Each landing leg of a drone is a 20 mm tube that leans 21 degrees, its top inwards. Partway down it needs steadying from the bay floor. Design the inner half of that clamp, 800 a year.

Datum: the leg's axis at the clamp's mid-height, x inwards towards the body. The floor is a 2 mm sheet. Its underside is 4 mm above the datum, its edge is at x 16, and an M3 screw comes down through it at x 26.

The outer half of the clamp is separate. Its ears are 36 across, and it brings two M2.5 x 12 screws at y ±15, with their heads 5.2 mm outboard of the datum. The tube has a 1 mm wall and must not be crushed, however hard the screws are turned.

In a 2 g landing the leg pulls outwards with 268 N. The legs go in after the floor is hung, so this half has to stay on the floor by itself.

The 268 N runs straight from the leg to the floor, so the brace is a short bar in line with it: 12 wide, 8 thick and reaching 40 from the leg's axis. Its upper face lies flat on the floor's underside. One M3 thread at x 26 keeps it there while the legs are fitted.

At the leg it widens to ears 36 across and 9 deep, with M2.5 threads right through for the outer half's screws. Radii of 5 mm lead the ears into the bar.

The half-bore is 20 mm and tilted 21 degrees, so it touches the tube along its length and not on two edges. The clamp face stands 0.2 back from the leg's axis. With the same on the other half, the two meet after 0.4 of closing, before the thin tube is crushed.

It is milled from 6061 and anodised.

CAD program (OpenSCAD, mm):

```openscad
// Brace.

$fn = 96;

M3 = 3;
M25 = 2.5;
LEG_D = 20;
LEG_L = 530;
LEG_TILT = 21;
LEG_X = 111;
LEG_SEAT = 4.5;
TEE_SEAT = 9;
LEG_RUN = LEG_SEAT + LEG_L + TEE_SEAT;
FOOT_D = 26;
BRACE_T = 8;
BRACE_W = 12;
BRACE_L = 40;
BRACE_ROOT_R = 5;
BRACE_EAR_L = 9;
BRACE_SCREW_X = 131;
BRACE_EAR_SPAN = 36;
CAP_SCREW_Y = 15;
BRACE_GAP = 0.4;  // the halves meet before the leg is crushed
PLATE_T = 2;
SHOULDER_R = 1.5;
HANG_L = 114;
BOTTOM_Z = FOOT_D / 2 + LEG_RUN * cos(LEG_TILT);
CARRIER_Z = BOTTOM_Z - HANG_L - PLATE_T;
BRACE_Z = CARRIER_Z - BRACE_T / 2;
BRACE_X = LEG_X + (BOTTOM_Z - BRACE_Z) * tan(LEG_TILT);
eps = 0.01;

// x points inward from the leg, along the bar.
module brace_outline() {
    face = BRACE_GAP / 2;
    back = face + BRACE_EAR_L;
    intersection() {
        offset(r = SHOULDER_R) offset(delta = -SHOULDER_R)
            offset(r = -BRACE_ROOT_R) offset(delta = BRACE_ROOT_R)
                union() {
                    // the ears run past the face, so that its corners stay sharp
                    translate([-BRACE_EAR_L, -BRACE_EAR_SPAN / 2])
                        square([back + BRACE_EAR_L, BRACE_EAR_SPAN]);
                    translate([0, -BRACE_W / 2])
                        square([BRACE_L, BRACE_W]);
                }
        translate([face, -BRACE_EAR_SPAN])
            square([BRACE_L, 2 * BRACE_EAR_SPAN]);
    }
}

module clamp_half(tilt, hole_d) {
    difference() {
        linear_extrude(BRACE_T, center = true)
            children();
        rotate([0, tilt, 0])
            cylinder(d = LEG_D, h = 2 * LEG_D, center = true);
        for (y = [-CAP_SCREW_Y, CAP_SCREW_Y])
            translate([0, y, 0])
                rotate([0, 90, 0])
                    cylinder(d = hole_d, h = 2 * BRACE_L, center = true);
    }
}

module brace() {
    difference() {
        clamp_half(LEG_TILT, M25)
            brace_outline();
        translate([BRACE_X - BRACE_SCREW_X, 0, 0])
            cylinder(d = M3, h = BRACE_T + 2 * eps, center = true);
    }
}

brace();
```
